A front wheel of a tracked pool robot needs a cap that closes its outer side, keeps the track from walking off and holds the wheel on its bush. Distances are outward from the outer end of the wheel's rim.

- Rim: 79.8 mm across, free for seating from −3 to 0.
- Hub end: 21.4 mm across, at −4.6.
- Bush: flange 20 mm across from −2.5 to 0, with an 8 mm screw head up to 3.1 that must stay reachable.
- Three towers at radius 29, ending at −3. A 3.5 mm thread-forming screw comes 10.5 mm out of each.
- Track: inner face at radius 43.5; inner teeth reach radius 40.7 and end at −4.5.
- Nothing beyond 12, so that it does not catch on pool walls.
- Dragged sideways on the deck, the robot loads each cap with about 27 N.
- Chlorinated water and sun. 60,000 a year.

Three jobs meet in one dished PP moulding. Its skirt slips over the rim with 0.4 mm of play and reaches radius 43.3. That stands 2.6 mm in the way of the track's teeth, 1.5 mm from their ends, so the track cannot walk off.

In the middle, a sunk hub 22 mm across leaves the bush's screw open to a driver. The hub's floor is a lip 1.8 mm thick that lies between the wheel's hub and the bush's flange, 0.3 mm from the flange. A sideways push of 27 N therefore goes from lip to flange, and on through the bush to its screw.

The face is about 2.5 mm thick and slightly domed, and ends 10.8 mm out. Three 7 mm bosses meet the wheel's towers and give each screw its full 10.5 mm of thread. Their pilot holes run through the face and show. All features draw along the axle, so the mould needs no slides. PP stands chlorinated water, but plain PP turns brittle in the sun, so the grade must be UV-stabilised.

CAD program (CadQuery, mm):

```python
"""Front disc. z points outward along the axle; the outer end of the wheel's rim, from which the brief measures, lies at z = 134."""

import math
import cadquery as cq

DRAFT = 1
FINE = 0.6
FRONT_R = 43.5
HUB_END = 131
RIM_DROP, RIM_END, SEAT = 3.6, 134, 3
DISC_X, DISC_LIP, HUB_HOLE = 145, 129.4, 22
DISC_SCREWS = [(29 * math.cos(math.radians(a)), 29 * math.sin(math.radians(a))) for a in (90, 210, 330)]  # their holes show on the disc
BUSH_D = 16


def lean(length, draft=DRAFT):
    return abs(length) * math.tan(math.radians(draft))


def peg(d, z0, z1, draft=DRAFT):
    """A round boss or hole, d across at z0, that narrows toward z1."""
    return cq.Solid.makeCone(
        d / 2,
        d / 2 - lean(z1 - z0, draft),
        abs(z1 - z0),
        cq.Vector(0, 0, z0),
        cq.Vector(0, 0, math.copysign(1, z1 - z0)),
    )


radius = FRONT_R

rim, edge, hub = radius - RIM_DROP + 0.4, radius - 0.2, HUB_HOLE / 2
disc = (
    cq.Workplane("XZ")
    .moveTo(edge - 0.2, DISC_X - 3)
    .lineTo(edge, RIM_END - SEAT)
    .lineTo(rim + 0.4, RIM_END - SEAT)
    .lineTo(rim, RIM_END - SEAT + 0.4)
    .lineTo(rim, RIM_END)
    .lineTo(rim - 0.6, RIM_END)
    .lineTo(rim - 0.75, DISC_X - 4.2)
    .threePointArc((radius * 0.6, DISC_X - 2.7), (hub + 2.2, DISC_X - 3.6))
    .lineTo(hub + 1.9, DISC_LIP)
    .lineTo(BUSH_D / 2 + 0.4, DISC_LIP)
    .lineTo(BUSH_D / 2 + 0.4, HUB_END + 0.2)
    .lineTo(hub - 0.3, HUB_END + 0.2)
    .lineTo(hub, DISC_X - 3.2)
    .threePointArc((hub + 1.4, DISC_X - 1.3), (hub + 4, DISC_X - 0.5))
    .threePointArc((radius * 0.6, DISC_X - 0.2), (edge - 4.5, DISC_X - 1.6))
    .lineTo(edge - 3.5, DISC_X - 0.8)
    .lineTo(edge - 2, DISC_X - 0.8)
    .threePointArc((edge - 0.75, DISC_X - 1.5), (edge - 0.2, DISC_X - 3))
    .close()
    .revolve(360, (0, 0, 0), (0, 1, 0))
)

screws = cq.Workplane("XY").pushPoints(DISC_SCREWS)
bosses = screws.eachpoint(lambda loc: peg(7, DISC_X - 2, HUB_END).moved(loc))
holes = screws.eachpoint(lambda loc: peg(3.05, DISC_X + 1, HUB_END, FINE).moved(loc))

result = disc.union(bosses).cut(holes)
```
